- Housing for a light detector that tells a tracker how far it points off the sun.
- It stands on a flat flange; heights are from there.
- Three M3 screws come up through the flange at radius 24.5, 120° apart.
- Detector on the flange: 39.9 across up to 4 high, then 14 across up to 11. A plug beside it, 9 to 14 from the axis, reaches 20.
- An O-ring 40 x 1.5 seals the joint.
- A filter glass 12 across and 3 thick closes the front, on the axis.
- Light from more than 20° off the axis must not reach the detector.
- A 5 mm lead leaves at height 17, opposite one of the screws, through a grommet for an 8 mm hole.
- Rain, dust and full sun all day.
- 400 a year.

The detector, the glass and the seal lie round one axis, so the can is turned from 6061-T6 bar. At 400 a year no casting tool is needed, and the one-piece body has no seam but its base.

- The bore is 40 mm wide and 30 mm deep. It centres on the detector's 39.9 mm rim and leaves 10 mm over the plug.
- Ahead of it runs an eye, 22 mm long and tapped M7 x 1 from end to end, with 6 mm between the crests. It cuts off direct light beyond atan(6/22) = 15°. A smooth eye of bare aluminium would miss the 20° limit: some light from 25° would reach the detector after two bounces. The thread's flanks face that light almost squarely and throw it back out. Only the crests' flats, 0.3 of the wall, still mirror it inward, and in black they return a fifth at most: two bounces pass (0.3 x 0.2)² = 0.4%. Between 20° and 21°, a little light from the eye's edge needs only one bounce to reach the detector's rim, and 0.3 x 0.2 = 6% of that passes.
- The can is black-anodised all over, after tapping, and coloured electrolytically with metal salts: an organic dye turns bright in the near infrared, which a silicon detector sees too. A film of 0.01 mm narrows the 40 mm bore by 0.01 mm, a tenth of the rim's play. In full sun and still air the black can runs about 20 K above the air, so a detector rated to 70 °C serves in air of up to 50 °C.
- The glass sits in a 12.1 mm seat, 3 mm deep, flush with the nose.
- The outside is 56 mm, which gives an 8 mm wall for three M3 threads, 9 mm deep. Toward the front it tapers to an 18 mm nose.
- A 2.1 mm chamfer at the mouth holds the O-ring. Its 2.2 mm² section takes the 1.8 mm² cord when squeezed flat.
- The lead's 8 mm hole goes through the wall at height 17.

The part in build123d (millimetres):

```python
"""Sensor can."""

import math
from build123d import *

CAN_CHAMFER = 2.1
SUN_D = 56
SUN_BORE = 40
SUN_LENGTH = 55
SUN_NOSE = 18
SUN_BEZEL = 2.5
SUN_SCREW_R = 24.5
PITCH = {3: 0.5, 4: 0.7, 5: 0.8, 6: 1, 8: 1.25, 10: 1.5, 12: 1.75}
UP = (0, 0, 1)
FAR = (0, 1, 0)


def place(origin, z=UP, x=None):
    return Location(Plane(origin, x_dir=x, z_dir=z))


def polar(r, angle, *z):
    return (r * math.cos(math.radians(angle)), r * math.sin(math.radians(angle)), *z)


def outline(points, plane=Plane.XY):
    """A face through corners (x, y) or (x, y, radius)."""
    ends = []
    for before, here, after in zip(points[-1:] + points[:-1], points, points[1:] + points[:1]):
        p = Vector(*here[:2])
        if len(here) < 3 or not here[2]:
            ends.append((p,))
            continue
        u, v = (Vector(*before[:2]) - p).normalized(), (Vector(*after[:2]) - p).normalized()
        half = math.acos(u.dot(v)) / 2
        leg = here[2] / math.tan(half)
        ends.append((p + u * leg, p + (u + v).normalized() * (here[2] / math.sin(half) - here[2]), p + v * leg))
    edges = []
    for here, after in zip(ends, ends[1:] + ends[:1]):
        if len(here) == 3:
            edges.append(Edge.make_three_point_arc(*here))
        if (here[-1] - after[0]).length > 1e-6:
            edges.append(Edge.make_line(here[-1], after[0]))
    face = Face(Wire(edges))
    return plane * (face if face.normal_at().Z > 0 else -face)


def steps(start, *rows, edge=0.5, inside=False):
    """The line (radius, z) of a stepped shaft or bore from rows (diameter, z of its end), with a lead-in on each free edge."""
    out, way = [], -1 if inside else 1
    for k, (d, end) in enumerate(rows):
        for z, other, ahead in ((start, k - 1, 1), (end, k + 1, -1)):
            step = way * (d - rows[other][0]) / 2 if 0 <= other < len(rows) else edge * 2
            c = min(edge, step * 0.6) if d else 0
            out += [(d / 2 - way * c, z), (d / 2, z + ahead * c)][::ahead] if c > 0 else [(d / 2, z)]
        start = end
    return out


def section(outside, inside=None):
    """The half section between two such lines, to be revolved about Z."""
    return outline(outside + (inside or [(0, outside[0][1]), (0, outside[-1][1])])[::-1], Plane.XZ)


def drilled(at, along, d, depth, **more):
    """A hole: depth is that of its full diameter. More: sink (a countersink's diameter), flat (no drill point), through."""
    return dict(at=tuple(at), along=tuple(along), d=d, depth=depth, **more)


def tapped(at, along, m, depth, through=False, pitch=None):
    pitch = pitch or PITCH[m]
    return drilled(at, along, round(m - pitch + 0.001, 1), depth if through else depth + 3 * pitch, tap=m, tap_depth=depth, pitch=pitch, through=through)


def drill(holes):
    """Takes the holes out of the piece being built."""
    tools = []
    for h in holes:
        r, wide = h["d"] / 2, h.get("tap", h.get("ream", h["d"])) / 2
        full = h.get("tap_depth", h.get("ream_depth", h["depth"]))
        mouth = [(h["sink"] / 2, -0.01), (h["sink"] / 2, 0), (wide, h["sink"] / 2 - wide)] if "sink" in h else [(wide, -0.01)]
        point = 0 if h.get("flat") or h.get("through") else r / math.tan(math.radians(59))
        rest = [(wide, full), (r, full), (r, h["depth"])] if full < h["depth"] else [(wide, full)]
        tools.append(place(h["at"], h["along"]) * Solid.revolve(outline([(0, -0.01), *mouth, *rest, (0, h["depth"] + point)], Plane.XZ), 360, Axis.Z))
    add(tools, mode=Mode.SUBTRACT)


SUN_SCREWS = [polar(SUN_SCREW_R, 90 + 120 * k) for k in range(3)]
SUN_ROOM = 30
SUN_EYE = 6  # between the thread's crests
SUN_EYE_M = 7  # the eye is tapped M7 x 1 and the can black-anodised, so that no smooth, bare wall mirrors light onto the detector
SUN_WINDOW = (12, 3)
SUN_CABLE_Z = 17
SENSOR_CAN = ([(SUN_D / 2 - 0.5, 0), (SUN_D / 2, 0.5), (SUN_D / 2, SUN_LENGTH - 20), (SUN_D / 2 - 2, SUN_LENGTH - 16), (SUN_NOSE / 2, SUN_LENGTH - SUN_BEZEL),
               (SUN_NOSE / 2, SUN_LENGTH - 0.5), (SUN_NOSE / 2 - 0.5, SUN_LENGTH)],
              [(SUN_BORE / 2 + CAN_CHAMFER, 0), (SUN_BORE / 2, CAN_CHAMFER)] + steps(0, (SUN_BORE, SUN_ROOM), (SUN_EYE, SUN_LENGTH - SUN_WINDOW[1]), (SUN_WINDOW[0] + 0.1, SUN_LENGTH), edge=0)[1:])
SENSOR_CAN_HOLES = [*[tapped((x, y, 0), UP, 3, 9) for x, y in SUN_SCREWS], tapped((0, 0, SUN_ROOM), UP, SUN_EYE_M, SUN_LENGTH - SUN_WINDOW[1] - SUN_ROOM, True, 1),
                    drilled((0, -SUN_D / 2, SUN_CABLE_Z), FAR, 8, (SUN_D - SUN_BORE) / 2 + 0.5, through=True)]

with BuildPart() as can:
    revolve(section(*SENSOR_CAN), Axis.Z)
    drill(SENSOR_CAN_HOLES)

result = can.part
```
